The bed of a motorized linear slide, for dry rooms, carries 47 kg and 2,100 N along x; 1,000 are needed a year. From its rear end, centreline and underside: 12 mm guide rails sit at y ±30, z 19, on M3 screws every 25 from x 85 to 635; screw supports sit at z 19 on M4 screws at x 22 and 40, y ±28, and x 683.5, y ±30.5, with 4 mm dowels at x 31 and 676 in those rows; end plates at x 0 and 688 take M4 at y ±38, z 16; a sensor strip on the face y 52 takes M3 at z 20, 100 and 293.5 either side of mid length. The machine frame takes M6 from below at 100 pitch or M5 from above at 125, in rows 85 apart, and 5 mm dowels at x 94 and 594, y −42.5. A nut sweeps between the rails down to z 17, guide blocks run along them down to z 22 and out to y ±43.5, the carriage's body runs between the side walls out to y ±46 from z 29.5 up, and its wings pass over the walls at z 44.5.

The rail seats, fixing rows and side walls run along one straight section, so I extrude it in 6063-T6; 1,000 lengths a year pay for the die. Only the underside, seats, shoulders, ends and holes need cutting, with the seats machined while the bed is bolted down as in use.

The near rail gets a shoulder 2 mm high at y −36. On the far side the shoulder stands 0.3 mm clear, so that rail can be aligned from the first. A hollow 14 by 6 mm runs under each rail. It saves weight and lets the M3 and M4 holes be tapped right through 9 mm of metal, with no blind threads under the rails.

The channel between the rails is 36 mm wide with a 5.5 mm floor, which leaves 11.5 mm under the nut. M6 threads are 9 mm deep from below. The M5 screws seat 12 mm above the underside in counterbores. Side walls 4.5 mm thick rise to 42 mm.

The part in CadQuery (millimetres):

```python
"""Base."""

import math
import cadquery as cq

LENGTH = 704
WIDTH = 104
SEAT_Z = 19  # rails and housings stand here
PITCH = {2: 0.4, 3: 0.5, 4: 0.7, 5: 0.8, 6: 1}
TAP_DRILL = {2: 1.6, 3: 2.5, 4: 3.3, 5: 4.2, 6: 5}
CLEAR = {2: 2.2, 3: 3.4, 4: 4.5, 5: 5.5}
COUNTERBORE = {2: 4.4, 3: 6.4, 4: 8, 5: 9.5}
RUN_ON = 2.5  # pitches of drilled hole under a blind thread
DOWEL_D = 4
DOWEL_DEEP = 6
DOWEL_FIT = 0.02  # the hole is this much under 4, so the dowel presses in
REAM_STOCK, REAM_RUN_ON, REAM_LEAD = 0.2, 0.6, 0.3
MOTOR_PLATE_T, FRONT_PLATE_T = 9, 7
PLATE_BOTTOM = 0.5
BEVEL_IN, BEVEL_Z = 2.5, 8.5  # along the lower edge of plates and base
END_SCREW_Y, END_SCREW_Z, END_SCREW_DEEP = 38, 16, 11
BASE_X = MOTOR_PLATE_T  # RAIL_X, TAIL_X, RAIL_SCREWS, FOOT_SCREWS and DOWELS count x from this far behind the bed's rear end
BASE_L = LENGTH - MOTOR_PLATE_T - FRONT_PLATE_T
WALL_TOP, WALL_T, WALL_BEVEL = 42, 4.5, 1.7
CHANNEL_Y, FLOOR_Z, CHANNEL_R = 18, 5.5, 8
RIB_Y, RIB_TOP = 42, 21  # carries the rail's shoulder and the end screws
GUTTER_Z = 15
VOID_Y, VOID_Z, VOID_R = (22.5, 36.5), (4, 10), 2
FLOAT = 0.3  # room beside the far rail
SIDE_HOLES, SIDE_HOLE_Z = (-293.5, -100, 100, 293.5), 20  # M3, from the middle
MOUNT_Y, MOUNT_PITCH, MOUNT_COUNT, MOUNT_DEEP = 42.5, 100, 7, 9  # M6 from below
BOLT_PITCH, BOLT_COUNT, BOLT_SEAT = 125, 6, 12  # in the same rows, for ISO 4762 M5 from above
MOUNT_PIN_D, MOUNT_PIN_SPAN, MOUNT_PIN_DEEP = 5, 500, 6  # H7, for the machine frame's dowels
RAIL_Y, RAIL_X, RAIL_L = 30, 79, 580
RAIL_W = 12
RAIL_PITCH = 25
RAIL_HOLES = 23
FOOT_Y, FOOT_SCREW_X, FOOT_PIN_X = 28, (22, 40), 31
TAIL_T = 16
TAIL_X = LENGTH - FRONT_PLATE_T - TAIL_T
TAIL_FOOT_Y = 30.5
TAIL_PIN_X = 4
TAIL_FOOT_X = 11.5
SIDES = (-1, 1)


def profile(corners):
    """A face through corners (u, v) or (u, v, radius)."""
    points = [c[:2] for c in corners]
    face = cq.Sketch().polygon([*points, points[0]])
    for c in corners:
        if len(c) > 2:
            face = face.reset().vertices(cq.selectors.NearestToPointSelector((c[0], c[1], 0))).fillet(c[2])
    return face.reset()


def mirrored(far, near):
    """A whole section from its halves, each listed from the bottom up."""
    return [*far, *[(-c[0], *c[1:]) for c in reversed(near)]]


def placed(tool, points, way=(0, 0, 1)):
    """Copies of a tool at points, its z along way."""
    return cq.Workplane().newObject(
        [tool.val().moved(cq.Location(cq.Plane(origin=p, normal=way))) for p in points]
    )


def point_of(diameter):
    """Length of a 118 degree drill's point."""
    return diameter / 2 / math.tan(math.radians(59))


def turned(half):
    """A solid of revolution about z from its half section (r, z)."""
    return cq.Workplane("XZ").polyline(half).close().revolve(360, (0, 0, 0), (0, 1, 0))


def tapped(thread, deep):
    """A blind tapped hole, down from z = 0, with the drilled hole under it."""
    r, core, end = thread / 2, TAP_DRILL[thread] / 2, deep + RUN_ON * PITCH[thread]
    return turned([(0, 0), (0, -end - point_of(2 * core)), (core, -end), (core, -deep), (r, -deep), (r, 0)])


def reamed(diameter, deep):
    """A blind reamed hole with a lead-in, down from z = 0."""
    r, core, end, lead = diameter / 2, (round(diameter) - REAM_STOCK) / 2, deep + REAM_RUN_ON, REAM_LEAD
    return turned([(0, 0), (0, -end - point_of(2 * core)), (core, -end), (core, -deep), (r, -deep), (r, -lead), (r + lead, 0)])


def base_section():
    side, inner = WIDTH / 2, WIDTH / 2 - WALL_T

    def half(shoulder):
        return [(side - BEVEL_IN, 0), (side - BEVEL_IN, PLATE_BOTTOM), (side, BEVEL_Z), (side, WALL_TOP - WALL_BEVEL, 1),
                (side - WALL_BEVEL, WALL_TOP, 1), (inner, WALL_TOP, 0.5), (inner, GUTTER_Z, 2), (RIB_Y, GUTTER_Z, 2), (RIB_Y, RIB_TOP, 1),
                (shoulder, RIB_TOP), (shoulder, SEAT_Z), (CHANNEL_Y, SEAT_Z), (CHANNEL_Y, FLOOR_Z, CHANNEL_R)]

    shoulder = RAIL_Y + RAIL_W / 2
    return mirrored(half(shoulder + FLOAT), half(shoulder))


BASE_VOIDS = [(s * sum(VOID_Y) / 2, sum(VOID_Z) / 2) for s in SIDES]
RAIL_SCREWS = [(RAIL_X + RAIL_L / 2 + (k - (RAIL_HOLES - 1) / 2) * RAIL_PITCH, s * RAIL_Y) for s in SIDES for k in range(RAIL_HOLES)]
FOOT_SCREWS = [(BASE_X + x, s * FOOT_Y) for s in SIDES for x in FOOT_SCREW_X] + [(TAIL_X + TAIL_FOOT_X, s * TAIL_FOOT_Y) for s in SIDES]
DOWELS = [(BASE_X + FOOT_PIN_X, s * FOOT_Y) for s in SIDES] + [(TAIL_X + TAIL_PIN_X, s * TAIL_FOOT_Y) for s in SIDES]
END_SCREWS = [(s * END_SCREW_Y, END_SCREW_Z) for s in SIDES]
MOUNT_HOLES = [(BASE_L / 2 + (k - (MOUNT_COUNT - 1) / 2) * MOUNT_PITCH, s * MOUNT_Y) for s in SIDES for k in range(MOUNT_COUNT)]
BOLT_HOLES = [(BASE_L / 2 + (k - (BOLT_COUNT - 1) / 2) * BOLT_PITCH, s * MOUNT_Y) for s in SIDES for k in range(BOLT_COUNT)]
MOUNT_PINS = [(BASE_L / 2 + s * MOUNT_PIN_SPAN / 2, -MOUNT_Y) for s in SIDES]

base = cq.Workplane("YZ").placeSketch(profile(base_section())).extrude(BASE_L)
base = base.cut(
    cq.Workplane("YZ")
    .pushPoints(BASE_VOIDS)
    .rect(VOID_Y[1] - VOID_Y[0], VOID_Z[1] - VOID_Z[0])
    .extrude(BASE_L)
    .edges("|X")
    .fillet(VOID_R)
)

for thread, places in ((3, RAIL_SCREWS), (4, FOOT_SCREWS)):  # tapped through into the voids
    base = base.cut(
        cq.Workplane("XY", origin=(-BASE_X, 0, SEAT_Z))
        .pushPoints(places)
        .circle(thread / 2)
        .extrude(-(SEAT_Z - VOID_Z[1] + 1))
    )
base = base.cut(placed(reamed(DOWEL_D - DOWEL_FIT, DOWEL_DEEP), [(x - BASE_X, y, SEAT_Z) for x, y in DOWELS]))

for s in SIDES:
    base = base.cut(
        cq.Workplane("XZ", origin=(BASE_L / 2, s * WIDTH / 2, SIDE_HOLE_Z))
        .pushPoints([(x, 0) for x in SIDE_HOLES])
        .circle(3 / 2)
        .extrude(s * (WALL_T + 1))
    )

for x, way in ((0, -1), (BASE_L, 1)):
    base = base.cut(placed(tapped(4, END_SCREW_DEEP), [(x, y, z) for y, z in END_SCREWS], (way, 0, 0)))

base = base.cut(placed(tapped(6, MOUNT_DEEP), [(x, y, 0) for x, y in MOUNT_HOLES], (0, 0, -1)))
base = (
    base.copyWorkplane(cq.Workplane("XY", origin=(0, 0, RIB_TOP)))
    .pushPoints(BOLT_HOLES)
    .cboreHole(CLEAR[5], COUNTERBORE[5], RIB_TOP - BOLT_SEAT, RIB_TOP)
)
base = base.cut(placed(reamed(MOUNT_PIN_D, MOUNT_PIN_DEEP), [(x, y, 0) for x, y in MOUNT_PINS], (0, 0, -1)))

result = base
```
